- Holds the plugs and hose unions at which a robot's forearm wiring parts from the rest, inside the elbow's hood.
- Datum: a milled pad facing rearward, the robot's middle plane, and the mid-height of the pad's two M3 threads. These lie 36 to the near side, 9 up and 9 down.
- Both harnesses meet in the middle plane, one from each side.
- To hold: two panel-mounted plug pairs, windows 20 x 8 and 38 x 8; three M10x1 unions with nuts 16 across flats.
- Above: a motor, underside at 21.5.
- Behind: a moving cable bundle, Ø11, passes 111 behind the pad, 16 down and 8 to the far side.
- Plugged by hand at service. 1,200 a year.

The pad faces rearward, but the plugs must face sideways. One bend solves that: a foot on the pad, and a web in the middle plane with a harness on each side. It is laser cut from 2 mm DC01, bent once and zinc plated. Steel this thin stays stiff enough to push plugs into.

The web is 30 mm high, which leaves 6.5 mm under the motor, and 108 mm long. The two plug windows sit one above the other nearest the foot, where a push bends the web least, with 6 mm of metal between them. The three unions follow in a row, 20 mm apart. Their nuts are 18.5 mm across corners, so they just pass each other.

The rear lower corner is cut off by 10 mm, because the moving bundle sweeps past there. Two M3 screws hold the foot, one above the other, so the web can't tip.

CAD program (CadQuery, mm):

```python
"""Plug bracket. An angle whose foot lies on the milled pad, and whose web stands in the middle plane under the motor.

x runs rearward, y to the far side and z up. The pad is at x = 1, the middle plane at y = 0, and the mid-height of the pad's threads at z = 118.
"""

import cadquery as cq

J4_COLUMNS = 1
CLEAR = {2.5: 2.9, 3: 3.4, 4: 4.5, 5: 5.5, 6: 6.6, 8: 9}
BRACKET_Z, BRACKET_HEIGHT, BRACKET_FOOT, BRACKET_END, BRACKET_SHEET = 118, 30, 41, 109, 2
BRACKET_SCREWS = [(-36, BRACKET_Z + z) for z in (-9, 9)]
BRACKET_UNIONS = [(x, BRACKET_Z) for x in (59, 79, 99)]
BRACKET_PLUGS = {"power": ("Micro-Fit 2x6", 20, 8, (36, BRACKET_Z - 7)), "signals": ("Micro-Fit 2x12", 38, 8, (29, BRACKET_Z + 7))}  # housing, window, place
UNION_HOLE, BRACKET_CHAMFER = 10.4, 10  # the cut corner makes way for the moving cable bundle

t, x = BRACKET_SHEET, J4_COLUMNS
bracket = (
    cq.Workplane("XY", origin=(0, 0, BRACKET_Z - BRACKET_HEIGHT / 2))
    .moveTo(x, -BRACKET_FOOT)
    .lineTo(x + t, -BRACKET_FOOT)
    .lineTo(x + t, -2 * t)
    .tangentArcPoint((x + 2 * t, -t), relative=False)
    .lineTo(BRACKET_END, -t)
    .lineTo(BRACKET_END, 0)
    .lineTo(x + 2 * t, 0)
    .tangentArcPoint((x, -2 * t), relative=False)
    .close()
    .extrude(BRACKET_HEIGHT)
)
bracket = bracket.edges("|Y").edges(">X").edges("<Z").chamfer(BRACKET_CHAMFER)

bracket = bracket.cut(cq.Workplane("XZ").pushPoints(BRACKET_UNIONS).circle(UNION_HOLE / 2).extrude(t))
for _, width, height, at in BRACKET_PLUGS.values():
    bracket = bracket.cut(cq.Workplane("XZ").center(*at).rect(width, height).extrude(t))
bracket = bracket.cut(
    cq.Workplane("YZ").workplane(offset=x).pushPoints(BRACKET_SCREWS).circle(CLEAR[3] / 2).extrude(t)
)

result = bracket
```
